A small six-wheel robot steers by dragging its wheels sideways, on hard floors, short grass and loose ground. This is its tyre. Positions are from the wheel's middle plane.

- The axle stands 42.5 mm above the floor.
- The rim has two grooves, 55 mm across, from 10.5 to 13 mm on each side. Outside them are 60 mm flanges, ending at 15.5 mm; inside them are 58 mm ridges.
- A soft foam ring, 72 mm across and 18 mm wide, fills the middle.
- A 2 mm hexagon key must pass the inboard side, centred at 17.8 mm.
- Load: 21 N upward at most; 6.9 N with 5.5 N sideways in turns.
- It must fit either way round.
- Quantity: 12,000 a year.

Grip on soft ground calls for spikes, and a hard floor for few of them. So the crown is curved and carries eight staggered rows of twenty, 3.4 mm high. The two middle rows reach a radius of 42.5 mm and stand on the floor. The other rows end 0.6 to 3 mm higher, for grass and loose ground.

Natural rubber stretches far, and both making and fitting rely on that. The tyre is compression moulded round a loose core ring, with segments for the tread. It is then stripped off: a 54 mm bead passes a 75 mm ring, a stretch of 39 %. The inside is therefore rounded, 1 mm at the shoulder and 2 mm behind the bead.

Beads of 54 mm sit 1 mm tight in the rim's grooves, where they are glued. The crown is 1.8 mm thick, with the foam behind it. The width is 32 mm, which leaves about 0.6 mm beside the key. The section is symmetrical, so either side may face out.

CAD program (CadQuery, mm):

```python
"""Tyre."""

import math
import cadquery as cq

TYRE_W = 32
TYRE_WALL = 1.8
CREST_R, HEEL_R = 1, 2  # inside the shoulder and behind the bead, which slides over them as it is stripped from the mould's core ring
BEAD_BORE = 54  # as moulded: it stretches onto the rim's bead seat
CROWN_R, CROWN_ARC, SHOULDER = 39.3, 28, 4
SPIKE_ROWS, SPIKES, SPIKE_LEAN = (3.4, 6.6, 10, 13), 20, 0.5  # rows each side; lean as a share of the crown's slope
SPIKE_ROOT, SPIKE_TIP, SPIKE_H = 3.3, 1.2, 3.4
SEAM_W, SEAM_H = 0.5, 0.25  # the parting line round the crown is moulded as a fine rib, since the spikes need tread segments
RIM_D = 60
RIM_W = 31
NOOK_R = 0.45
FLANGE_T = 2.5
BEAD_W = 2.5
BEAD_OUT = RIM_W / 2 - FLANGE_T
BEAD_IN = BEAD_OUT - BEAD_W


def crown(z, below=0):
    """Radius of the tread at z, or of the face that lies so far below it."""
    return CROWN_R - CROWN_ARC + math.sqrt((CROWN_ARC - below) ** 2 - z**2)


def tyre_section():
    """The tyre's section (r, z), with the same sidewall and bead on both sides."""
    side, seat, flange = TYRE_W / 2, BEAD_BORE / 2, RIM_D / 2
    neck, crest, heel = (flange + 0.1, BEAD_OUT + 0.1), (crown(RIM_W / 2, TYRE_WALL), RIM_W / 2), (flange + 1.4, BEAD_IN)
    shoulder = (crown(side), side)
    bead = [(seat, BEAD_OUT), (seat, BEAD_IN)]  # sits in the rim's groove
    wall = [(flange + 1, side), (flange + 0.1, RIM_W / 2), neck, *bead, heel]
    outline = (
        cq.Workplane("XY")
        .moveTo(shoulder[0], -side)
        .threePointArc((CROWN_R, 0), shoulder)
        .polyline([*wall, crest], includeCurrent=True)
        .threePointArc((CROWN_R - TYRE_WALL, 0), (crest[0], -crest[1]))
        .polyline([(r, -z) for r, z in reversed(wall)], includeCurrent=True)
        .close()
        .vals()[-1]
    )
    section = cq.Sketch().face(outline)
    corners = [(shoulder, SHOULDER), (neck, NOOK_R), (crest, CREST_R), (heel, HEEL_R), *((p, NOOK_R) for p in bead)]
    for (r, z), radius in corners:
        for end in (z, -z):
            section = section.vertices(cq.selectors.NearestToPointSelector((r, end, 0))).fillet(radius).reset()
    return section


def spike_places():
    """Eight staggered rows; a spike of the middle rows stands on the floor."""
    rows = [*(-z for z in reversed(SPIKE_ROWS)), *SPIKE_ROWS]
    return [
        cq.Location((0, 0, 0), (0, 0, 1), 360 * (k + row % 2 / 2) / SPIKES)
        * cq.Location((crown(z), 0, z), (0, 1, 0), 90 - SPIKE_LEAN * math.degrees(math.asin(z / CROWN_ARC)))
        for row, z in enumerate(rows)
        for k in range(SPIKES)
    ]


sunk = 0.6
section = tyre_section().push([(CROWN_R, 0)]).rect(2 * SEAM_H, SEAM_W).reset().clean()
tyre = (
    cq.Workplane("XZ")
    .placeSketch(section)
    .revolve(360, (0, 0, 0), (0, 1, 0))
    .rotate((0, 0, 0), (0, 0, 1), 90 / SPIKES)
)
spike = cq.Solid.makeCone(
    (SPIKE_ROOT + (SPIKE_ROOT - SPIKE_TIP) * sunk / SPIKE_H) / 2,
    SPIKE_TIP / 2,
    SPIKE_H + sunk,
    pnt=cq.Vector(0, 0, -sunk),
).moved(cq.Location((0, 0, 0), (0, 0, 1), 45))
tyre = tyre.union(cq.Workplane("XY").newObject([spike.moved(place) for place in spike_places()]))

result = tyre
```
